- Closes the lower end of an air cylinder and stops its piston. Datum: upper face of the retaining ring that holds it, heights towards the piston.
- Seat: 42 mm bore up to a shoulder at 4.15, then 40.8 mm.
- Retaining ring: DIN 472, size 42. Its lugs reach in to radius 16.3, and it needs some free height to spring in.
- The piston must stop at 4.45, on a 20 mm boss.
- An adapter's spigot may come up to -3.55.
- Seals with a 39.5 x 1.5 O-ring.
- 8 bar over the full face, or 915 N from the piston.
- It must come out for service from below, and must not go in upside down unnoticed.
- 500 a year.

At 8 bar the air pushes with 0.8 × 1,385 mm² = 1,108 N. Even taken as a flat plate 4.45 mm thick, held only at its rim, the cap sees under 50 MPa from this or from the piston. Anodised 6061-T6 is ample, and every face is round, so it's turned from bar.

The rim is 41.9 mm across and 3.95 mm high. That stops 0.2 mm short of the shoulder, so the cap can lift a little while the retaining ring springs into its groove. The O-ring groove lies in the middle of the rim and squeezes the cord by 23 percent.

Above the rim, a step of 39 mm and 0.5 mm brings the face up to the piston's stop. If the cap is put in upside down, this step stands in the way of the retaining ring. Below, a 28 mm boss passes inside the ring's lugs and gives depth for a blind M4 thread to pull the cap out by. It ends 0.25 mm short of the spigot.

The model, in FreeCAD:

```python
"""End cap. The origin is the middle of the face that bears on the retaining ring."""

from math import radians, tan

import FreeCAD as App
import Part
from FreeCAD import Vector

small_edge = 0.3
cap_seat_d = 42
ring_z = 3.8
cap_groove_d = 39.7
cap_groove_w = 2
cap_d, cap_boss_d, cap_boss_h = cap_seat_d - 0.1, 28, 3.3
cap_top, cap_step_d, cap_step_h = 10, 39, 0.5
puller_thread, puller_thread_depth, puller_drill_d, puller_drill_depth = 4, 4, 3.3, 5.5
ring_t = 1.75
drill_point = 140
cap_z = ring_z + ring_t
cap_h = cap_top - cap_z
cap_rim_h = cap_h - cap_step_h


def point_h(d):
    """Height of a drill's point."""
    return d / 2 / tan(radians(drill_point / 2))


def turned(outline):
    """A solid of revolution about Z from an outline of (radius, z) points."""
    points = [Vector(r, 0, z) for r, z in outline]
    face = Part.Face(Part.makePolygon(points + points[:1]))
    solid = face.revolve(Vector(0, 0, 0), Vector(0, 0, 1), 360)
    if solid.Volume < 0:
        solid.reverse()
    return solid


def blind_hole(drill_d, depth, thread=None, thread_depth=None, mouth_d=None, flat=False):
    """A drilled hole down from z = 0, with its point or flat floor, its thread and its countersink."""
    r = (thread or drill_d) / 2
    outline = [(0, 0), (mouth_d / 2, 0), (r, r - mouth_d / 2)] if mouth_d else [(0, 0), (r, 0)]
    if thread:
        outline += [(r, -thread_depth), (drill_d / 2, -thread_depth)]
    outline += [(drill_d / 2, -depth), (0, -depth - (0 if flat else point_h(drill_d)))]
    return turned(outline)


cap_groove_outline = [(cap_d / 2, (cap_rim_h - cap_groove_w) / 2),
                      (cap_groove_d / 2, (cap_rim_h - cap_groove_w) / 2),
                      (cap_groove_d / 2, (cap_rim_h + cap_groove_w) / 2),
                      (cap_d / 2, (cap_rim_h + cap_groove_w) / 2)]
cap_outline = [(cap_boss_d / 2 - small_edge, -cap_boss_h), (cap_boss_d / 2, small_edge - cap_boss_h),
               (cap_boss_d / 2, 0), (cap_d / 2 - small_edge, 0), (cap_d / 2, small_edge),
               *cap_groove_outline, (cap_d / 2, cap_rim_h - small_edge)]
cap_step_outline = [(cap_step_d / 2, cap_h), (cap_step_d / 2, cap_rim_h), (cap_d / 2 - small_edge, cap_rim_h)]

puller_hole = blind_hole(puller_drill_d, puller_drill_depth, puller_thread, puller_thread_depth,
                         puller_thread + 2 * small_edge)
cap = turned([(0, -cap_boss_h), *cap_outline, *reversed(cap_step_outline), (0, cap_h)])

# Blind M4 thread to pull the cap out by
puller_hole.Placement = App.Placement(Vector(0, 0, -cap_boss_h), App.Rotation(Vector(1, 0, 0), 180))
cap = cap.cut(puller_hole)

result = cap
Part.show(result)
```
